Behind the neck of a swing-top jar, a sprung wire ring ends in two legs that carry the lid's hinge. Something must tie those legs together, or the ring leaves its groove.

- Legs: 2.4 mm round wire, level, centres 12.2 mm each side of the middle at 51.4 mm from the jar's axis. They spring outward.
- Further back the legs splay to about 28 mm over their outsides, then turn inward. The tie goes on from behind, with the legs squeezed by hand.
- Room, front to back: the glass bead ends 50 mm from the axis, and the lid's hinge eyes begin at 53.2 mm.
- The open lid stops against the tie's underside, through two wire tails 7.8 mm each side of the middle. They push up with about 15 N in all.
- Brine splashes, washing at 80 °C.
- One per jar, 300,000 a year.

A flat oval of round wire does this in one piece. It is 2.4 mm stainless spring wire, 1.4310 NS, formed from coil, and it fits the 3.2 mm between bead and hinge eyes.

Inside it measures 26.8 mm, exactly over the outsides of the legs, so they press on its rounded ends. The 2.8 mm height leaves 0.4 mm of play on the legs. Since they splay to 28 mm behind, they need squeezing by only about 1 mm to pass, and then keep the link on.

The ends face each other in the upper side, so the lid's tails meet unbroken wire below. The gap is 1.5 mm, too narrow for a 2.4 mm leg to slip out. The stop load is light: 7.5 N at 4.4 mm from each leg gives about 24 MPa.

The model, in FreeCAD:

```python
"""Hinge link."""

import FreeCAD as App
import Part
from FreeCAD import Vector

NECK_WIRE_Z = 170.8
WIRE = 2.4
BEND_R = 2.6
END_BREAK = 0.3
WAIST_X, LINK_Y, LINK_GAP = 12.2, 51.4, 1.5


def hinge_link_path():
    end_x = WAIST_X + WIRE - BEND_R
    top, bottom = NECK_WIRE_Z + BEND_R, NECK_WIRE_Z - BEND_R
    start = Vector(LINK_GAP / 2, LINK_Y, top)
    right_top = Vector(end_x, LINK_Y, top)
    right_mid = Vector(end_x + BEND_R, LINK_Y, NECK_WIRE_Z)
    right_bottom = Vector(end_x, LINK_Y, bottom)
    left_bottom = Vector(-end_x, LINK_Y, bottom)
    left_mid = Vector(-end_x - BEND_R, LINK_Y, NECK_WIRE_Z)
    left_top = Vector(-end_x, LINK_Y, top)
    end = Vector(-LINK_GAP / 2, LINK_Y, top)
    return Part.Wire([
        Part.LineSegment(start, right_top).toShape(),
        Part.Arc(right_top, right_mid, right_bottom).toShape(),
        Part.LineSegment(right_bottom, left_bottom).toShape(),
        Part.Arc(left_bottom, left_mid, left_top).toShape(),
        Part.LineSegment(left_top, end).toShape(),
    ])


path = hinge_link_path()

profile = Part.Wire(Part.makeCircle(
    WIRE / 2,
    Vector(LINK_GAP / 2, LINK_Y, NECK_WIRE_Z + BEND_R),
    Vector(1, 0, 0),
))
piece = path.makePipeShell([profile], True, False)
end_edges = [
    edge
    for face in piece.Faces
    if isinstance(face.Surface, Part.Plane)
    for edge in face.Edges
]
piece = piece.makeChamfer(END_BREAK, end_edges)

result = piece
Part.show(result)
```
